On top of the mower's battery pack sit bare nickel-plated strips that join the cells, with up to 29.4 V on them. The protection module, a circuit board 66 x 32 mm with soldered joints underneath, goes straight on top of these. Something has to keep the two apart for the life of the battery.

With the module's centre as datum, the strips lie level under about a third of it, with the cells' ends slightly lower between them. Balance wires run up past one long edge, 1.5 mm outside it. A strap over foam presses the stack together, and the mower's bumps shake it at about 3 g. The module has no fixing of its own and should stay where it is put. It's dry inside, and warm during charging. 20,000 a year.

The danger is a solder point working through to a live strip under steady pressure and shaking. A sheet of PET 0.5 mm thick resists that far better than tape or thin film, and its electric strength is far above what 29.4 V needs.

It is 68 x 34 mm, so it stands out 1 mm past the module on every side. A module put down slightly askew still has sheet under its edges. On the side with the balance wires that leaves 0.5 mm, so the wires aren't pushed outward. The corners have 3 mm radii and don't cut into wire insulation.

Adhesive on both faces holds it to the strips and the module to it, since the module has no screws. PET keeps its shape at charging temperature.

A flat outline with no holes is die-cut from coated sheet.

The part in CadQuery (millimetres):

```python
"""Pack insulator. The module's centre is at x = -70, y = 0, and the balance wires pass on the -x side; z = 0 lies on the strips."""

import cadquery as cq

MODULE, INSULATOR_T = (-86, -33, -54, 33), 0.5  # the protection module, and the sheet under it
GROW = 1  # the sheet's margin around the module

x0, y0, x1, y1 = MODULE

insulator = (
    cq.Workplane("XY")
    .center((x0 + x1) / 2, (y0 + y1) / 2)
    .rect(x1 - x0 + 2 * GROW, y1 - y0 + 2 * GROW)
    .extrude(INSULATOR_T)
    .edges("|Z")
    .fillet(2 + GROW)
)

result = insulator
```
